Right tail panel, fixed part, for a survey drone. Dimensions in mm as out from the root / behind the root's leading edge / above the flat underside.

Shape: chord 188 at the root, 157 at 296 out, rounded tip at 364; 13 % thick. A 2 mm root rib covers 0 to 2 out.

Glued in from below: a 10 mm spar at 106/8 behind/above, ending 256 out; a 4 mm pin at 31/8, ending 22 out. The root rib carries a 10 x 5 plug at 89/10, which enters from the root and ends 9 out. A 3 mm skin closes the underside from 22 behind (53 at its outer end) to 116, as far as 296 out. A servo frame, 67 x 56 and 5 thick, lies on it at 84.5/71.5.

A round-ended catch button, 38 wide, rises through the panel at 58 behind and reaches 40 out. The control surface spans 4 to 303 out, hinged 130 behind, with 16 x 10 leaves at 30, 152 and 274 out.

Air load: 24 N at 165 out. 400 a year.

At the tail every gram also shifts the balance, so the panel is a thin shell moulded in bead foam, with the spar to carry the bending. The mould parts on the chord plane, and everything inside opens downward with 1 degree of draft on the ribs.

The bay leaves a 4 mm top skin and a 5 mm ledge for the lower skin to glue on. Two 6 mm ribs, at 124 and 250 mm out, support the top skin; the second also holds the spar's end. Spar and pin drop into short round-topped grooves with 0.1 mm of play, so neither has to be threaded in from the root. Foam covers the spar only in the 6 mm root wall and the two ribs; between them it lies on the lower skin in the open bay. The pin has the root wall alone: its last 14 mm stand in the bay with no foam above them, so its bond in the root rib has to hold it.

The catch opening goes right through, 40.4 mm wide, with a foam wall of nearly 5 mm at its sides. Behind the bay, about 17 mm of solid foam backs the hinge line, with shallow seats for the three leaves. Beyond 305 mm the panel keeps its full chord and ends in a solid tip.

The model, in FreeCAD:

```python
"""Right tail."""

import math
import FreeCAD as App
import Part
from FreeCAD import Vector


def sin(degrees):
    return math.sin(math.radians(degrees))


def cos(degrees):
    return math.cos(math.radians(degrees))


def tan(degrees):
    return math.tan(math.radians(degrees))


PLATE = 2
GLUE = 0.1  # play of a bonded seat
DRAFT = 1
EDGE = 3  # thickness of the trailing edges
TOP_SKIN, LOW_SKIN, FOAM_RIB, LEDGE = 4, 3, 6, 5
HINGE_Z = 1.2
HINGE_GAP = 1.6
END_GAP = 2
LEAF_W = 16
LEAF_L = 10

# The panel: x from the root seam, y from the root leading edge, z from its flat underside.
CHORD, SET, RISE, FLAT = 188, 3.5, 0.075, 0.1
# x, leading edge, trailing edge, fullness
TIP = [(296, -31, -188, 1), (321, -36, -188, 0.97), (341, -47, -188, 0.85), (352, -64, -188, 0.68), (358, -92, -188, 0.55),
       (361, -128, -187, 0.5), (364, -166, -184, 0.5)]
HINGE_Y, FLAP = -130, (2, 303)
HINGES = [30 + 122 * k for k in range(3)]
SPAR = (-106, 10, 256)  # y, diameter, reach into the panel
RIBS = (124, 250)
SKIN_FRONT, SKIN_END, BAY_REAR = 22, 296, -111
CATCH_Y, BUTTON, BUTTON_PLAY = -58, 38, 1
PLUG, PLUG_Y, PLUG_Z = (10, 5), -89, 10
LINK_X, LINK = 68, 66  # plane of the pushrod, and the servo's shaft ahead of the hinge

TAIL_PIN = (-31, 4, 8)  # y, diameter and z of the incidence pin
PAD_END = 40
SERVO_SHAFT = 7.5
COVER_X = (-11, 44)
COVER_HALF = 28
FRAME_LAP = 6


def block(x0, x1, y0, y1, z0, z1):
    return Part.makeBox(x1 - x0, y1 - y0, z1 - z0, Vector(x0, y0, z0))


def prism(points, way):
    """A polygon, extruded along a vector."""
    return Part.Face(Part.makePolygon([*points, points[0]])).extrude(way)


def spline(points):
    curve = Part.BSplineCurve()
    curve.interpolate(Points=points, Parameters=[float(k) for k in range(len(points))])
    return curve.toShape()


def smooth(rows, count, sized):
    """Rows at even steps on curves that pass through the given ones without overshoot; the first columns are lengths."""
    steps = [math.hypot(b[0] - a[0], max(abs(v - u) for u, v in zip(a[1:sized], b[1:sized]))) for a, b in zip(rows, rows[1:])]
    rates = [[(v - u) / h for u, v in zip(a, b)] for a, b, h in zip(rows, rows[1:], steps)]
    slopes = [rates[0], *([2 * p * q / (p + q) if p * q > 0 else 0 for p, q in zip(a, b)] for a, b in zip(rates, rates[1:])), rates[-1]]
    run, out = [0], []
    for step in steps:
        run.append(run[-1] + step)
    for i in range(1, count - 1):
        s = i * run[-1] / (count - 1)
        k = sum(1 for r in run if r <= s) - 1
        t, h = (s - run[k]) / steps[k], steps[k]
        out.append(tuple((1 + 2 * t) * (1 - t) ** 2 * a + t * (1 - t) ** 2 * h * p + t * t * (3 - 2 * t) * b + t * t * (t - 1) * h * q
                         for a, b, p, q in zip(rows[k], rows[k + 1], slopes[k], slopes[k + 1])))
    return [rows[0], *out, rows[-1]]


def chord_z(y):
    """Height of the chord plane, where a panel's mould parts."""
    return EDGE / 2 + (y + CHORD) * tan(SET)


def nose_y(x):
    return TIP[0][1] * x / TIP[0][0]


def top_z(y, nose=0, end=-CHORD, full=1):
    """Height of the aerofoil's upper side."""
    chord = nose - end
    s = max(nose - y, 0) / chord
    return chord_z(y) + full * RISE * chord * math.sqrt(s) * (1 - s) * (1 + 0.15 * s) / 0.405 + EDGE / 2 * s


def foil(x, nose, end, full=1):
    """The aerofoil across x: arched above, with a round entry and a flat behind it below."""
    def low(y, share=1):
        return Vector(x, y, chord_z(y) - share * (EDGE / 2 + full * (chord_z(y) - EDGE / 2)))

    upper = []
    for k in range(13):
        y = nose + (end - nose) * (k / 12) ** 2
        upper.append(Vector(x, y, top_z(y, nose, end, full)))
    entry = [low(nose + (end - nose) * FLAT * (1 - cos(15 * k)), sin(15 * k)) for k in range(7)]
    return Part.Wire([spline(upper), Part.makeLine(upper[-1], low(end)),
                      Part.makeLine(low(end), entry[-1]), spline(entry[::-1])])


def panel_skin():
    inner = Part.makeLoft([foil(PLATE, 0, -CHORD), foil(*TIP[0])], True, True)
    tip = Part.makeLoft([foil(*row) for row in smooth(TIP, 22, 3)], True, False, False, 8)
    return inner.fuse(tip).removeSplitter()


def spar_z(d):
    return LOW_SKIN + d / 2


def servo_y():
    """Middle of the servo's case and cover."""
    return HINGE_Y + LINK - SERVO_SHAFT


def groove(y, d, z, x0, x1):
    """A round-topped channel along x that opens downward."""
    r = d / 2
    sides = Part.makePolygon([Vector(x0, y - r, z), Vector(x0, y - r, -6), Vector(x0, y + r, -6), Vector(x0, y + r, z)])
    top = Part.Arc(Vector(x0, y + r, z), Vector(x0, y, z + r), Vector(x0, y - r, z)).toShape()
    return Part.Face(Part.Wire([*sides.Edges, top])).extrude(Vector(x1 - x0, 0, 0))


def button(play, z0, z1):
    """The room for the catch's button, half round from above."""
    r = BUTTON / 2 + play
    x = PAD_END - BUTTON / 2 + play
    sides = Part.makePolygon([Vector(x, CATCH_Y + r, z0), Vector(0, CATCH_Y + r, z0), Vector(0, CATCH_Y - r, z0), Vector(x, CATCH_Y - r, z0)])
    end = Part.Arc(Vector(x, CATCH_Y - r, z0), Vector(x + r, CATCH_Y, z0), Vector(x, CATCH_Y + r, z0)).toShape()
    return Part.Face(Part.Wire([*sides.Edges, end])).extrude(Vector(0, 0, z1 - z0))


def skin_outline(inward=0):
    """The flat lower skin from above; inward of it lie the bays."""
    end, rear = SKIN_END - inward, BAY_REAR - LEDGE + inward
    front = [(x, nose_y(x) - SKIN_FRONT - inward) for x in (PLATE + (FOAM_RIB if inward else 0), end)]
    return [*front, (end, rear), (front[0][0], rear)][::-1]


def bay_section(x):
    nose = nose_y(x)
    front, rear = nose - SKIN_FRONT, BAY_REAR - LEDGE
    roof = []
    for k in range(9):
        y = front + (rear - front) * k / 8
        roof.append(Vector(x, y, top_z(y, nose) - TOP_SKIN))
    sides = Part.makePolygon([roof[-1], Vector(x, rear, -6), Vector(x, front, -6), roof[0]])
    return Part.Wire([spline(roof), *sides.Edges])


def leaf_seats():
    y0, y1 = HINGE_Y, HINGE_Y + HINGE_GAP + LEAF_L + 1
    return [block(x - LEAF_W / 2 - 0.3, x + LEAF_W / 2 + 0.3, y0, y1, -6, HINGE_Z) for x in HINGES]


def drafted(middle, width):
    """Section of a foam rib, which widens toward the top skin."""
    return [Vector(middle + s * (width / 2 + (z - LOW_SKIN) * tan(DRAFT)), 0, z) for s, z in ((-1, -10), (1, -10), (1, 50), (-1, 50))]


def panel_hollows():
    """All that the lower half of the mould takes out of a panel."""
    bays = Part.makeLoft([bay_section(0), bay_section(SKIN_END)], True, True)
    bays = bays.common(prism([Vector(x, y, -5) for x, y in skin_outline(LEDGE)], Vector(0, 0, 55)))
    for x in RIBS:
        bays = bays.cut(prism(drafted(x + FOAM_RIB / 2, FOAM_RIB), Vector(0, -CHORD, 0)))
    bays = bays.cut(button(FOAM_RIB, -10, 50))

    outline = [Vector(0 if x == PLATE else x, y, -6) for x, y in skin_outline()]
    recess = prism(outline, Vector(0, 0, LOW_SKIN + 6))
    y, d, reach = SPAR
    ways = [groove(y, d + GLUE, spar_z(d), 0, reach + 1),
            block(0, 2 * FOAM_RIB + 2, PLUG_Y - PLUG[0] / 2 - 0.5, PLUG_Y + PLUG[0] / 2 + 0.5, -6, PLUG_Z + PLUG[1] / 2 + 1),
            groove(TAIL_PIN[0], TAIL_PIN[1] + GLUE, TAIL_PIN[2], 0, 24),
            block(LINK_X + COVER_X[0] - FRAME_LAP - 0.5, LINK_X + COVER_X[1] + FRAME_LAP + 0.5,
                  servo_y() - COVER_HALF - 0.5, servo_y() + COVER_HALF + 0.5, -6, 9)]
    flap = block(FLAP[0] - END_GAP - 1, FLAP[1] + END_GAP, -CHORD - 5, HINGE_Y + HINGE_GAP, -6, 45)
    notch = button(BUTTON_PLAY + 0.2, -6, 45)
    return [recess, *bays.Solids, *ways, flap, notch, *leaf_seats()]


def panel():
    recess, *others = panel_hollows()
    return panel_skin().cut(recess).cut(others).removeSplitter()


result = panel()
Part.show(result)
```
